Design the end flange for a welded flow meter body. Each meter has two, so 6,000 a year.

Take the gasket face as z = 0, with z running toward the meter's tube. The flange bolts to an EN 1092-1 DN50 PN16 pipe flange: 165 mm outside, four 18 mm holes on a 125 mm circle, set at 45° to the upright, raised face 102 mm.

The tube is 60.3 mm outside and has a 50 mm bore. Its end is turned to 57.8 mm, starts at a shoulder at z = 20 and stops at z = 7.5, where the bore's edge has a 2.5 mm bevel for welding. The flange must seat on that shoulder and centre on the turned end. The flow should meet no step in the bore, and no crevice may stay open to the fluid.

Pressure is 16 bar, 24 on test; fluid up to 180 °C; bending up to 500 N m. The fluid may be wet steam.

At 6,000 a year a 304 forging, turned and drilled, wastes far less than bar and has no casting pores.

The flange is 20 thick, so its back lands on the tube's shoulder. A 58 mm socket gives 0.1 mm of play round the tube's end. Its floor lies at z = 6, which leaves a 1.5 mm gap before the tube; a weld from the bore fills it and shuts the crevice. Outside, a fillet weld goes round the tube at the flange's back.

The 50 mm bore runs on through the last 6 mm to the gasket face, so the fluid sees one diameter from end to end.

The raised face stands 2 mm proud with a 45° edge. The rim has 1 mm chamfers.

The part in OpenSCAD (millimetres):

```openscad
// Flange. z runs from the raised face toward the tube; the metering bore runs on to the face.

$fn = 192;

bore = 50;
flange_d = 165;
flange_t = 20;
flange_edge = 1;
face_d = 102;
face_h = 2;
bolt_circle = 125;
bolt_hole = 18;
bolts = 4;
socket_d = 58;
socket_floor = 6;

eps = 0.01;
r = flange_d / 2;

module flange() {
    rotate_extrude()
        polygon([
            [socket_d / 2, flange_t], [socket_d / 2, socket_floor], [bore / 2, socket_floor], [bore / 2, 0],
            [face_d / 2, 0], [face_d / 2 + face_h, face_h], [r - flange_edge, face_h], [r, face_h + flange_edge],
            [r, flange_t - flange_edge], [r - flange_edge, flange_t],
        ]);
}

module bolt_holes() {
    for (i = [0 : bolts - 1])
        rotate([0, 0, 45 + i * 360 / bolts])
            translate([bolt_circle / 2, 0, -eps])
                cylinder(d = bolt_hole, h = flange_t + 2 * eps);
}

difference() {
    flange();
    bolt_holes();
}
```
